Pressing this part with a finger opens one pole of a heater's wire terminal. From its pivot axis (y back, z up), the bearing is a slot 1.8 mm wide and 8.4 mm long across, open at the top, and the terminal's flat top lies at z 0 and reaches forward to y -15.6. A rib of the housing keeps the axle in at z 1.0, and behind y -1.8, where the housing's window ends, the hub has room up to z 2.95. For the hub and stem the terminal's top has an opening 6 mm wide from y -1.2 to 7.0, and in front of it a bed as wide, which falls from z 0 at y -6.3 to z -0.7 at y -2.8. The housing's window leaves 7.9 mm of width. Below are two spring tongues side by side, whose upper faces rise from (-10.7, -17.2) to (0.7, -2.5). The stem has a gap of 2.4 mm between them, and a notch as wide in the busbar's roof, which lies at z -2.5 to -1.7; the notch ends at y 4.2. Both must be swung back about 14°, which takes some 43 N in all. Two wires pass 2.3 mm either side of the middle, through holes 2.5 mm wide at z -5.2 to -2.5. Their tunnels fill the space in front of y -1.2 down to z -6.5, less a bevel from (-1.2, -4.5) to (-2.8, -6.5). A thumb may press with 60 N, in damp air up to 50 °C; V-0 is required, and 40,000 a year.

Damp air softens nylon, and a soft lever would lose the clamp's opening, so the tab is V-0 glass-filled PBT. It is injection moulded and drawn along its axle, so the hooked toe needs no slide.

Fully pressed, the finger's lever is 14.7 mm at the tab's very tip and the toe's about 8.5 mm, so 43 N at the toe needs about 43 x 8.5 / 14.7 = 25 N at the finger. That figure needs a test.

After 14° the tip lands on the terminal's top. This limits the spring's bending, and the rest of a 60 N thumb goes into the terminal.

The stem is 1.8 mm thick, to pass between the wire holes, which are 2.1 mm apart. It runs down behind the tunnels and then forward under them to a toe 2 mm thick and 5.6 mm long, which reaches across both tongues. The axle is 1.6 mm thick and 8 mm long.

The model, in CadQuery:

```python
"""Release tab. Its pivot axis, the brief's datum, lies at y 15.8, z 32 here."""

from math import cos, radians, sin, tan
import cadquery as cq

HEIGHT = 45
EDGE_R = 0.8
RIB_DRAFT = 0.5
PLAY = 0.2
LEDGE = 32
GUIDE_END = 14.6
GUIDE_Z = 25.5
CHAMBER_BACK = 22.8
BUS_FRONT = 4.3
BUS_FLOOR = 9
SPRING_T = 0.6
SPRING_R = 3
TONGUE_ANGLE = 52
LOOP_R = SPRING_R + SPRING_T
LOOP = cq.Vector(0, BUS_FRONT + LOOP_R, BUS_FLOOR + LOOP_R)
ALONG = cq.Vector(0, cos(radians(TONGUE_ANGLE)), sin(radians(TONGUE_ANGLE)))
ACROSS = cq.Vector(0, -sin(radians(TONGUE_ANGLE)), cos(radians(TONGUE_ANGLE)))
TONGUE_ROOT = LOOP + ACROSS * LOOP_R
TAB_TIP, TAB_KNEE, TAB_W, TAB_NECK, TAB_T, TAB_CROWN = 1.5, 11.8, 7.6, 5.6, 0.9, (12.8, 35.7)
TAB_SWING = 14
AXLE = cq.Vector(0, 15.8, LEDGE)
AXLE_D = 1.6
AXLE_L = 8
TAB_HUB = [(10, 33.5), (13, 32.2), (14.3, 31.9), (15, 31), (19.3, 31), (19.3, 34), (14.1, 34.5)]  # y, z
TOE_R, TOE_AT, STEM_T, STEM_BACK = 1, 9.9, 1.8, 19.1  # the stem passes between the two wires, the toe lies across both tongues
STEM = [(17, 21.5), (STEM_BACK, GUIDE_Z), (STEM_BACK, LEDGE), (GUIDE_END + PLAY, LEDGE), (GUIDE_END + PLAY, 27.2), (12.9, 24.9)]  # y, z
TOE = TONGUE_ROOT + ALONG * TOE_AT + ACROSS * TOE_R
TAB_TIP_Z = LEDGE + (AXLE.y - TAB_TIP) * tan(radians(TAB_SWING))

tip = (TAB_TIP, TAB_TIP_Z)
side = (
    cq.Sketch()
    .polygon([tip, *TAB_HUB, TAB_CROWN, (TAB_TIP, TAB_TIP_Z + TAB_T), tip])
    .vertices(cq.selectors.BoxSelector((12.5, 34.2, -1), (14.4, 36, 1)))  # the crown and the hub's corner behind it
    .fillet(1)
    .reset()
)

half = [(TAB_W / 2, TAB_TIP), (TAB_NECK / 2, TAB_KNEE), (TAB_NECK / 2, CHAMBER_BACK)]
plan = (
    cq.Sketch()
    .polygon([*half, *[(-x, y) for x, y in reversed(half)], half[0]])
    .vertices("<Y")
    .fillet(EDGE_R)
    .reset()
)

stem = (
    cq.Workplane("YZ", origin=(-STEM_T / 2, 0, 0))
    .polyline([(TOE.y, TOE.z + TOE_R), (TOE.y, TOE.z - TOE_R), *STEM])
    .close()
    .extrude(STEM_T)
)
axle = cq.Workplane("YZ", origin=(-AXLE_L / 2, AXLE.y, AXLE.z)).circle(AXLE_D / 2).extrude(AXLE_L)
toe = cq.Workplane("YZ", origin=(-TAB_NECK / 2, TOE.y, TOE.z)).circle(TOE_R).extrude(TAB_NECK)

tab = (
    cq.Workplane("YZ")
    .placeSketch(side)
    .extrude(TAB_W / 2, taper=RIB_DRAFT)
    .mirror("YZ", union=True)
    .intersect(cq.Workplane("XY").placeSketch(plan).extrude(HEIGHT))
    .union(stem)
    .union(axle)
    .union(toe)
)

result = tab
```
